This piece tells a fitter when a robot's forearm stands at its zero angle. It is fixed to the still housing and reaches out over the turning hub, where a 5 mm pin is pushed through it by hand into a radial hole.

Datum is the line through two 4 mm dowels, one round and one diamond, 9 mm either side of the centre plane. They stand 4 mm out of a flat pad. Two M4 threads lie 6 mm further on, 6 mm either side of centre. The hub's hole is 62.5 mm from the dowels, on the centre plane. The pad ends 14 mm beyond the dowels; the turning hub further on passes 8 mm below its level. The pin should set the angle within 0.1°, on a radius of about 50 mm. 300 a year.

The angle depends on how well the pin hole sits relative to the dowel holes. All three are therefore reamed in one set-up after the blank is laser-cut. The dowel holes are 4.01 mm. That 0.01 mm of play over 18 mm of spacing becomes 0.035 mm at the pin, about 0.04° on a 50 mm radius.

S235 at 4 mm is stiff enough for a pin pushed by hand, and the dowels end flush with its face. The bar is 74 × 26 mm and straight. It stays at pad level and so clears the turning hub by 8 mm.

The dowel holes lie 5 mm from the rear end. The screws have 4.5 mm clearance holes, so they clamp without steering the bar. A 10 mm hole lies 49 mm from the rear end. The bar ends 6.5 mm past the pin's centre.

CAD program (build123d, mm):

```python
"""Zero bar. The origin is the middle of its rear end, 5 mm behind the line of the dowels; x runs toward the hub, and z = 0 lies on the pad."""

import math
from typing import NamedTuple
from build123d import *

Z = (0, 0, 1)
UP = (Align.CENTER, Align.CENTER, Align.MIN)
PITCH = {3: 0.5, 4: 0.7, 5: 0.8, 6: 1, 8: 1.25, 10: 1, 14: 1, 16: 2, 32: 1.5}  # M10, M14 and M32 are fine threads
CLEAR = {3: 3.4, 4: 4.5, 5: 5.5, 6: 6.6, 8: 9, 16: 18}
SNUG = 0.01
SMALL_DOWEL_D = 4


class Holes(NamedTuple):
    """A pattern of like holes. They start at the points and run against out; sunk: diameter and height of the room for a head."""
    at: list
    out: tuple
    d: float
    depth: float
    kind: str = "plain"  # plain, tapped or reamed
    through: bool = True
    sunk: tuple = ()


def clear(at, out, m, depth, sunk=()):
    return Holes(at, out, CLEAR[m], depth, sunk=sunk)


def reamed(at, out, d, depth, through=False):
    return Holes(at, out, d, depth, "reamed", through)


def polar(r, angle, centre=(0, 0)):
    return centre[0] + r * math.cos(math.radians(angle)), centre[1] + r * math.sin(math.radians(angle))


def circle(pcd, n, start=0, centre=(0, 0), skip=()):
    return [polar(pcd / 2, start + 360 * k / n, centre) for k in range(n) if k not in skip]


def grid(us, vs):
    return [(u, v) for u in us for v in vs]


def on_z(z, places):
    return [(u, v, z) for u, v in places]


J4_Z = 100


class Wave(NamedTuple):
    """Strain-wave reducer, measured from the back of its flange."""
    od: float
    flange: float
    pcd: float
    count: int
    screw: int
    body: float
    back: float
    front: float
    face: float
    out: float
    out_holes: list
    out_screw: int
    dowel: tuple
    recess: float
    shaft: float
    shaft_end: float
    ratio: int


ROLL_GEAR = Wave(97, 5, 88, 12, 4, 74, 25.5, 8.5, 10, 58, circle(40, 8), 5, polar(20, 22.5), 32, 25, 31.5, 80)
NOSE_FACE = 157
BAR_X = 134
BAR_L = 74
BAR_W = 24
BAR_T = 4
BAR_SPOTS, BAR_SIGHT, BAR_PIN = [(145, J4_Z - 6), (145, J4_Z + 6)], (183, J4_Z), 5
BAR_DOWELS = grid((139,), (J4_Z - 9, J4_Z + 9))
HUB_X = NOSE_FACE + ROLL_GEAR.face
HUB_L = 40
HUB_T = 11
NECK_X = HUB_X + HUB_L


def drill(*patterns):
    """Cuts the holes in the part that is being built; a blind thread or reamed seat has its drilled hole under it."""
    for holes in patterns:
        with Locations(*[Plane(p, z_dir=holes.out) for p in holes.at]):
            Hole(holes.d / 2, holes.depth + 0.01 * holes.through)
            if holes.kind == "tapped" and not holes.through:
                Hole((holes.d - PITCH[holes.d]) / 2, holes.depth + 2 * PITCH[holes.d])
            if holes.kind == "reamed" and not holes.through:
                Hole(round(holes.d - 0.2, 1) / 2, holes.depth + 1)
            if holes.sunk:
                Cylinder(holes.sunk[0] / 2, holes.sunk[1], align=UP, mode=Mode.SUBTRACT)


def rounded_box(w, h, r, at=(0, 0), plane=Plane.XY, angle=0):
    with BuildSketch(plane) as shape:
        with Locations(at):
            RectangleRounded(w, h, r, rotation=angle)
    return shape.sketch


BAR_HOLES = {"screws": clear(on_z(BAR_T, [(x - BAR_X, z - J4_Z) for x, z in BAR_SPOTS]), Z, 4, BAR_T),
             "sight": Holes([(BAR_SIGHT[0] - BAR_X, 0, BAR_T)], Z, 10, BAR_T),
             "dowels": reamed(on_z(BAR_T, [(x - BAR_X, z - J4_Z) for x, z in BAR_DOWELS]), Z, SMALL_DOWEL_D + SNUG, BAR_T, True),
             "pin": reamed([(NECK_X - HUB_T / 2 - BAR_X, 0, BAR_T)], Z, BAR_PIN, BAR_T, True)}  # a pin through its end into the hub sets the forearm to zero

with BuildPart() as bar:
    extrude(rounded_box(BAR_L, BAR_W + 2, 2, (BAR_L / 2, 0)), BAR_T)
    drill(*BAR_HOLES.values())

result = bar.part
```
